- This part closes one side of a dry storage cabinet for laboratory samples and lets staff see in. There is no pressure difference.
- It stands in an aluminium frame whose channels are 10 mm deep. Opposite channel floors are 312 mm apart front to back and 480 mm apart in height.
- A rubber U seal lines the channels. Its base is 1 mm thick, and its gripping ribs stand 2.2 mm apart when free. Each side's ribs should be squeezed by 0.4 mm.
- Two shelf supports, 250 mm apart, each have a small peg near mid-height, 0.3 mm from the pane's inner face. It may lean on the pane when shelves are loaded.
- Temperature runs from -20 to +70 °C, with assembly at about 20 °C. The cabinet travels in vans.
- The pane may weigh 700 g.
- Quantity: 6,000 a year.

Weight rules out glass: 308 x 476 x 3 mm of it would weigh 1.1 kg, against 700 g allowed. Acrylic of that size weighs about 0.52 kg and is as clear. It is laser-cut from sheet, which needs no mould and suits a flat rectangle.

The seal sets the thickness. Ribs 2.2 mm apart, squeezed by 0.4 mm a side, call for 3 mm.

Heat sets the outline. Acrylic grows about 47e-6 per kelvin more than the aluminium round it. From 20 to 70 °C the long edge gains 476 x 47e-6 x 50 = 1.1 mm on the frame, or nearly 0.6 mm at each end. I leave 1 mm beyond the seal's base at every edge, so the pane does not jam and bow. It still sits 8 mm deep in the channel, so shrinking in the cold cannot draw it out.

There are no holes or notches, which would need sealing and could start cracks.

CAD program (OpenSCAD, mm):

```openscad
// Side pane.

$fn = 96;

DEPTH = 375;
HEIGHT = 520;
TUBE = 20;
DOOR_GAP = 3;
SPAN_Y = DEPTH - DOOR_GAP - 3 * TUBE;
SPAN_Z = HEIGHT - 2 * TUBE;
PANE = 3;  // thickness
PANE_ROOM = 1;  // room for heat at each edge
SEAL_WALL = 1;
span_u = SPAN_Y;
span_v = SPAN_Z;

cube([span_u - 2 * (SEAL_WALL + PANE_ROOM), span_v - 2 * (SEAL_WALL + PANE_ROOM), PANE], center = true);
```
